A hand-pumped workshop press stands on two feet, one under each upright. We need 8,000 feet a year. Measure from the floor, from the upright's outer back face and from its middle.
- The upright's back is flat and 100 mm wide. The upright starts 10 mm above the floor and reaches 46 mm inward.
- It has two 11 mm holes in its back, 23.5 mm either side of the middle and 29 mm up.
- The floor has M10 anchors 18 mm inward of the back face, 205 mm either side of the middle.
- The press weighs 71 kg. The user also pushes down with up to 290 N, 410 mm in front of the middle. The two feet share both, and the press must not tip even before it is anchored.
- Damp, oily garage floors.

The foot has to join a vertical face to the floor, so I saw it from 40 × 40 × 4 mm angle in S235, drill it and powder coat it. One leg lies against the upright's back and the other turns inward underneath, which adds only 4 mm to the press's width on each side. The angle's 6 mm root radius ends 10 mm above the floor, just where the upright begins.

Length comes from tipping. At 480 mm the front end is 240 mm from the middle. The push then has a moment of 290 N × 170 mm = 49 N·m about it, against 696 N × 240 mm = 167 N·m from the weight.

All four holes are 11 mm for M10. A 20 mm washer round the upper holes reaches 39 mm up the 40 mm leg. The anchor holes are 22 mm from the heel, so their washers sit clear of the root.

The model, in CadQuery:

```python
"""Foot. x counts inward from its own outer face, 4 mm outside the upright's back; y from the upright's middle, z from the floor."""

import cadquery as cq

FOOT_ANGLE = 40
FOOT_ROOT = 6
ANGLE_T = 4
M10_HOLE = 11
FOOT_L, ANCHOR_X, ANCHOR_Y = 480, 22, 205
FOOT_BOLT_Y, FOOT_BOLT_Z = 23.5, 29
SIDES = (-1, 1)


def angle(leg, root, length):
    body = (
        cq.Workplane("ZX")
        .polyline([(0, 0), (leg, 0), (leg, ANGLE_T), (ANGLE_T, ANGLE_T), (ANGLE_T, leg), (0, leg)])
        .close()
        .extrude(length / 2, both=True)
    )
    for x, z, radius in ((ANGLE_T, ANGLE_T, root), (leg, ANGLE_T, root / 2), (ANGLE_T, leg, root / 2)):
        body = body.edges("|Y").edges(cq.selectors.NearestToPointSelector((x, 0, z))).fillet(radius)
    return body


foot = angle(FOOT_ANGLE, FOOT_ROOT, FOOT_L)

anchor_holes = (
    cq.Workplane("XY")
    .pushPoints([(ANCHOR_X, s * ANCHOR_Y) for s in SIDES])
    .circle(M10_HOLE / 2)
    .extrude(2 * ANGLE_T)
)
bolt_holes = (
    cq.Workplane("YZ")
    .pushPoints([(s * FOOT_BOLT_Y, FOOT_BOLT_Z) for s in SIDES])
    .circle(M10_HOLE / 2)
    .extrude(2 * ANGLE_T)
)

result = foot.cut(anchor_holes).cut(bolt_holes)
```
